Three fans blow upward through the drive's roof, 148 mm apart. Each needs a part that holds it down and guards it, so we need 6,000 a year. Fans are changed from the front, by hand and without tools. A 12 mm finger must not reach the rotor, and someone may lean on the guard.

Heights count from the roof's upper face, the rest from the fan's axis.
- The roof is 1.5 mm sheet. Its opening is 121.5 mm across and 124.6 front to back. On the left or the right, depending on the fan, a notch for the lead reaches 4 mm further and must be covered.
- The fan is 120 mm square, with its top at -10. It has four 4.3 mm holes at 105 mm and a fixed hub, 54 mm across.
- Foam beneath pushes it up with about 27 N, an estimate.
- The cabinet's mounting plate is 71 mm behind the axis.

The exhaust reaches 65 °C, and the cabinet shakes at 10 to 55 Hz.

Grille, hold-down and tool-free catches can all be one piece if it is injection-moulded. PC-ABS V0 is flame-retardant and flexible enough for hooks.

Four ribbed pins reach down to the fan. Their shoulders are drawn to meet it at -10, and their 3.6 mm tips locate it in its 4.3 mm holes. The foam's push then hangs on four hooks, 27 / 4 = 7 N each. The hooks have 0.4 mm of play under the roof, so the foam lifts the cover and the fan to -9.6, and slightly further as the hooks give.

Each hook is a U, 1.4 mm thick, which gives a long spring in little height. It catches 0.8 mm under the roof. Notches before the two front hooks let a finger free them. Windows above all four let blades of the mould form the catches without slides.

The grille's ring slots are 5.8 mm wide, under half a finger. Eight spokes have ribs 5 mm deep, and a central ring ends 0.5 mm above the fixed hub, so a leaning hand is carried there and not by the rotor.

The foot, 134 × 134 mm, covers the lead's notch by 2.25 mm while the cover sits centred. Sideways only the ends of the spokes' ribs stop the cover, after 1.75 mm, and the foot then still laps the notch by 0.5 mm. A foot 131 mm wide would leave up to 1 mm of the notch open there.

CAD program (FreeCAD, mm):

```python
"""Fan cover."""

import math
import FreeCAD as App
import Part
from FreeCAD import Vector


def grid(xs, ys):
    return [(x, y) for y in ys for x in xs]


def pair(half):
    return (-half, half)


def row(count, pitch, middle=0):
    return [middle + (k - (count - 1) / 2) * pitch for k in range(count)]


DRAFT, ROOT_R, SEAT_R = 1, 0.5, 0.3  # mouldings: draft, the blend at the roots of ribs and bosses, and the small one at seats and thin features
SHUT_OFF = 3  # draft of openings in which the halves of a mould close on each other
SHEET = 1.5
CASE_TOP = 618
FAN_TOP = 608
FAN_S = 120
FAN_P = 105
FAN_HOLE = 4.3
FAN_HOLES = grid(pair(FAN_P / 2), pair(FAN_P / 2))
FAN_OPENING = (121.5, 124.6)
FAN_COVER, FAN_COVER_FOOT, FAN_COVER_H, FAN_COVER_WALL, FAN_COVER_DRAFT = (127, 132), (134, 134), 8.5, 2.5, 2  # the foot covers the lead's notch even with the cover pushed sideways
GRILLE_Z, GRILLE_T = 6, 2  # the wall stands on as a rim round the back and the sides of the grille
HOOK_X, HOOK_NOTCH = 45, (15, 6)  # a finger frees the front hooks through these notches
HOOK_W, HOOK_T, HOOK_GAP, HOOK_LEAN, HOOK_CATCH, HOOK_LAND, HOOK_NOSE, HOOK_PLAY = 10, 1.4, 3, 0.2, 0.8, 0.5, 3, 0.2  # U-shaped hooks
HOOK_Y, HOOK_Z, HOOK_FLOOR, HOOK_WINDOW = FAN_OPENING[1] / 2 - HOOK_PLAY, -SHEET - 0.4, -7.5, (13, 7.4)
FAN_PIN_D, FAN_PIN_RIB, FAN_PIN_TIP, FAN_PIN_L = 8, 1.5, FAN_HOLE - 0.7, 4
GRILLE_R, GRILLE_SLOT, GRILLE_RIB, SPOKES = row(5, -8, 42), 5.8, 3, 8
SPOKE_RIB_H, SPOKE_RIB_R, HUB_RING, HUB_RING_GAP = 5, 59, (33, 36), 0.5  # under a hand, the ribbed grille bears on the fan's fixed hub
RIB_T = 1.4
ORIGIN, UP = Vector(0, 0, 0), Vector(0, 0, 1)


def ring_slots(radii, slot, spokes, corner):
    """The openings of a finger guard: rings, crossed by spokes."""
    bar = Part.makeBox(FAN_S, GRILLE_RIB, FAN_COVER_H, Vector(-FAN_S / 2, -GRILLE_RIB / 2, 0))
    bars = [bar.rotated(ORIGIN, UP, k * 360 / spokes) for k in range(spokes // 2)]
    openings = []
    for r in radii:
        ring = Part.makeCylinder(r, FAN_COVER_H).cut(Part.makeCylinder(r - slot, FAN_COVER_H))
        for opening in ring.cut(bars).Solids:
            upright = [e for e in opening.Edges if e.BoundBox.ZLength > FAN_COVER_H / 2]
            openings.append(opening.makeFillet(corner, upright))
    return openings


def rectangle(size, z, r=0):
    """A centred rectangular wire at a height, with rounded corners if r is given."""
    x, y = size[0] / 2 - r, size[1] / 2 - r
    corners = [Vector(x, y, z), Vector(-x, y, z), Vector(-x, -y, z), Vector(x, -y, z)]
    if not r:
        return Part.makePolygon(corners + corners[:1])
    arcs = [Part.makeCircle(r, c, UP, 90 * k, 90 * k + 90) for k, c in enumerate(corners)]
    edges = []
    for k, arc in enumerate(arcs):
        following = arcs[(k + 1) % 4]
        edges += [arc, Part.makeLine(arc.Vertexes[-1].Point, following.Vertexes[0].Point)]
    return Part.Wire(edges)


def pad(size, z0, z1, point=(0, 0), r=0, draft=0):
    """A rectangular block from z0, narrowing by the draft toward z1."""
    inset = abs(z1 - z0) * math.tan(math.radians(draft))
    start = rectangle(size, z0, r)
    end = rectangle(grown(size, -inset), z1, r - inset if r else 0)
    return Part.makeLoft([start, end], True, True).translated(Vector(point[0], point[1], 0))


def flat_edges(shape, z):
    """The edges that lie at a height."""
    return [e for e in shape.Edges
            if abs(e.CenterOfMass.z - z) < 0.01 and all(abs(v.Z - z) < 0.01 for v in e.Vertexes)]


def boss(d, z0, z1, draft):
    high = abs(z1 - z0)
    return Part.makeCone(d / 2, d / 2 - high * math.tan(math.radians(draft)), high, Vector(0, 0, z0), Vector(0, 0, z1 - z0))


def grown(size, by):
    return (size[0] + 2 * by, size[1] + 2 * by)


def hook_windows():
    """The openings in a fan cover round the tabs of its hooks, and the notches before the front ones."""
    windows = [pad(HOOK_WINDOW, FAN_COVER_H, HOOK_Z, p, r=0.8, draft=SHUT_OFF)
               for p in grid(pair(HOOK_X), pair(HOOK_Y - HOOK_T))]
    notches = [pad(HOOK_NOTCH, FAN_COVER_H, GRILLE_T, p, r=0.8, draft=SHUT_OFF)
               for p in grid(pair(HOOK_X), [-HOOK_Y - HOOK_NOTCH[1] / 2])]
    return windows + notches


def fan_hook():
    """A U that hangs from the fan cover: its free leg catches under the top panel and ends in a tab for the finger."""
    free, fixed, foot = HOOK_Y - HOOK_T, HOOK_Y - HOOK_T - HOOK_GAP, HOOK_FLOOR - HOOK_T
    catch = HOOK_Y + HOOK_PLAY + HOOK_CATCH
    section = [(fixed - HOOK_T, GRILLE_Z), (fixed - HOOK_T + HOOK_LEAN, foot), (HOOK_Y - HOOK_LEAN / 2, foot), (HOOK_Y, HOOK_Z - HOOK_NOSE),
               (catch, HOOK_Z - HOOK_LAND), (catch, HOOK_Z), (HOOK_Y, HOOK_Z), (HOOK_Y - HOOK_LEAN / 2, GRILLE_Z), (free, GRILLE_Z),
               (free - HOOK_LEAN, HOOK_FLOOR), (fixed + HOOK_LEAN, HOOK_FLOOR), (fixed, GRILLE_Z)]
    points = [Vector(-HOOK_W / 2, y, z) for y, z in section]
    hook = Part.Face(Part.makePolygon(points + points[:1])).extrude(Vector(HOOK_W, 0, 0))
    for z, r in ((foot, 1 + HOOK_T), (HOOK_FLOOR, 1)):
        hook = hook.makeFillet(r, [e for e in flat_edges(hook, z) if abs(e.Length - HOOK_W) < 0.01])
    return hook


def fan_pin():
    """A ribbed pin under the fan cover: its tip locates the fan, its shoulder holds it down."""
    root, shoulder = GRILLE_Z - GRILLE_T, FAN_TOP - CASE_TOP
    end = shoulder - FAN_PIN_L
    pin = boss(FAN_PIN_D, root, shoulder, DRAFT).fuse(boss(FAN_PIN_TIP, shoulder, end, 5 * DRAFT))
    pin = pin.makeFillet(SEAT_R, [e for e in flat_edges(pin, shoulder) if e.Length < math.pi * FAN_PIN_D / 2])
    pin = pin.rotated(ORIGIN, UP, 45)  # the seams of the round faces go between the ribs
    # the four hollows between the ribs widen toward the tip
    hollow = FAN_PIN_D / 2 + 1
    spread = (root - end) * math.tan(math.radians(DRAFT / 2))
    middle = (FAN_PIN_RIB + hollow) / 2
    return pin.cut([pad(grown((hollow, hollow), spread), end, root, p, r=SEAT_R + spread, draft=DRAFT / 2)
                    for p in grid(pair(middle), pair(middle))])


def make_fan_cover():
    ceiling, room, rib_start = GRILLE_Z - GRILLE_T, grown(FAN_COVER, -FAN_COVER_WALL), sum(HUB_RING) / 4
    pin, hook = fan_pin(), fan_hook()
    ring_z = FAN_TOP - CASE_TOP + HUB_RING_GAP
    rib = pad((SPOKE_RIB_R - rib_start, RIB_T), ceiling, ceiling - SPOKE_RIB_H, ((SPOKE_RIB_R + rib_start) / 2, 0), draft=DRAFT / 2)

    cover = pad(FAN_COVER, 0, FAN_COVER_H, r=4, draft=FAN_COVER_DRAFT)
    cover = cover.fuse(pad(FAN_COVER_FOOT, 0, GRILLE_T, r=3, draft=DRAFT)).removeSplitter()
    cover = cover.cut(pad((room[0], 2 * room[1]), FAN_COVER_H, GRILLE_Z, (0, -room[1] / 2), r=1.5, draft=FAN_COVER_DRAFT))
    cover = cover.cut(pad(room, 0, ceiling, r=1.5, draft=FAN_COVER_DRAFT))
    ring = boss(HUB_RING[1], ceiling, ring_z, DRAFT).cut(boss(HUB_RING[0], ring_z, ceiling, DRAFT))
    ribs = [rib.rotated(ORIGIN, UP, k * 360 / SPOKES) for k in range(SPOKES)]
    pins = [pin.translated(Vector(x, y, 0)) for x, y in FAN_HOLES]
    cover = cover.multiFuse([ring] + ribs + pins).removeSplitter()

    # roots under the ceiling, along the rim and round the wall on its foot
    roots = flat_edges(cover, ceiling)
    roots += [e for e in flat_edges(cover, GRILLE_Z) if e.CenterOfMass.y > -FAN_COVER[1] / 4]
    roots += [e for e in flat_edges(cover, GRILLE_T)
              if abs(e.CenterOfMass.x) < FAN_COVER[0] / 2 and abs(e.CenterOfMass.y) < FAN_COVER[1] / 2]
    cover = cover.makeFillet(ROOT_R, roots)

    cover = cover.cut(hook_windows()).removeSplitter()
    hooks = [hook.rotated(ORIGIN, UP, turn).translated(Vector(x, 0, 0)) for x in pair(HOOK_X) for turn in (0, 180)]
    cover = cover.multiFuse(hooks).removeSplitter()

    # roots of the fixed legs of the hooks
    leg = HOOK_Y - 2 * HOOK_T - HOOK_GAP
    roots = [e for e in flat_edges(cover, ceiling)
             if abs(abs(e.CenterOfMass.x) - HOOK_X) < HOOK_W / 2 + 0.01 and leg < abs(e.CenterOfMass.y) < leg + HOOK_T]
    cover = cover.makeFillet(ROOT_R, roots)
    return cover.cut(ring_slots(GRILLE_R, GRILLE_SLOT, SPOKES, 1))


result = make_fan_cover()
Part.show(result)
```
